Two folding blades hang on this half of a rotor hub, which must carry them round at up to 8,200 rpm and let each swing freely. At that speed a blade pulls outward with about 11 N. Heights are from the top of the drive shaft, which is 2.96 mm in diameter with flats 2.4 mm apart over its last 2.9 mm, and tapped M1.6; the housing below ends at -3.1 mm. The blades' eyes are 1.9 mm thick and 6.4 mm wide, with 2.4 mm bores, 6.1 mm to either side of the axis. An upper half closes over them: its 5.44 mm boss rests on this piece at +0.9 mm, and its underside, at +3.1 mm, has sockets 2.35 mm wide and 0.8 mm deep above the eyes. Drive torque is 4.8 mN·m at most. Make it for 1,200,000 a year.

The blades' pull decides the pins. Each is 2.2 mm thick, which leaves 0.2 mm of play in the eye. The pull acts 1.1 mm above the plate: 11 × 1.1 = 12 N·mm, or about 12 MPa at the pin's foot, even with no help from above. ABS carries that, so the pins are moulded in one with the hub. They also stand 0.65 mm into the upper half's sockets, which support them if they bend.

The plate is 1.3 mm thick. It has a lobe of 4.1 mm radius under each eye, blended into a round middle. Below it a neck of 5.8 mm diameter reaches down to 0.4 mm above the housing. This gives the flats a socket 2.7 mm deep, 2.5 mm across, with a lead-in at its mouth. A 1.9 mm hole lets the screw through, so it pulls both halves down onto the shaft.

The part in build123d (millimetres):

```python
"""Lower hub. The top of the drive shaft, from which the brief counts heights, lies at z = 17.9."""

from functools import cache
from math import radians, tan
from build123d import *

RIB_DRAFT = 0.6
UPPER_BUSH = (3, 3)
JOURNAL_PLAY = 0.04
HEAD_D = UPPER_BUSH[0] - JOURNAL_PLAY
HEAD_FLATS = 2.4
SHAFT_TOP = 17.9
HUB_R, LOBE_R, PIN_AT, PIN_D = 4.7, 4.1, 6.1, 2.2
HUB_NECK = 15.2
HUB_PLATE = 17.5
HUB_GAP = 18.8
HUB_CAP = 21.0


def post(at, d, root, tip, draft=RIB_DRAFT):
    """A round post or core pin of diameter d at its tip, which widens toward its root."""
    plane, height = Plane((at[0], at[1], root), z_dir=(0, 0, tip - root)), abs(tip - root)
    return Solid.make_cone(d / 2 + height * tan(radians(draft)), d / 2, height, plane) if draft else Solid.make_cylinder(d / 2, height, plane)


def hub_outline(z):
    with BuildSketch(Plane.XY.offset(z)) as outline:
        SlotCenterToCenter(2 * PIN_AT, 2 * LOBE_R)
        Circle(HUB_R)
        fillet([v for v in outline.vertices() if abs(v.X) < HUB_R], 3)
    return outline.sketch


@cache
def make_lower_hub():
    with BuildPart() as hub:
        extrude(hub_outline(HUB_PLATE), HUB_GAP - HUB_PLATE)
        add(post((0, 0), 5.8, HUB_PLATE, HUB_NECK, 3))
        add([post((x, 0), PIN_D, HUB_GAP, HUB_CAP + 0.65, 0) for x in (-PIN_AT, PIN_AT)])
        chamfer(hub.edges().group_by(Axis.Z)[-1], 0.25)
        with BuildSketch(Plane.XY.offset(HUB_NECK)):  # socket for the shaft's two flats
            Circle(HEAD_D / 2 + 0.06)
            Rectangle(2 * HEAD_D, HEAD_FLATS + 0.1, mode=Mode.INTERSECT)
        extrude(amount=SHAFT_TOP - HUB_NECK, mode=Mode.SUBTRACT)
        add([post((0, 0), 1.9, HUB_NECK, HUB_GAP, 0), post((0, 0), HEAD_FLATS, HUB_NECK, HUB_NECK + 0.6, 40)], mode=Mode.SUBTRACT)
    return hub.part


result = make_lower_hub()
```
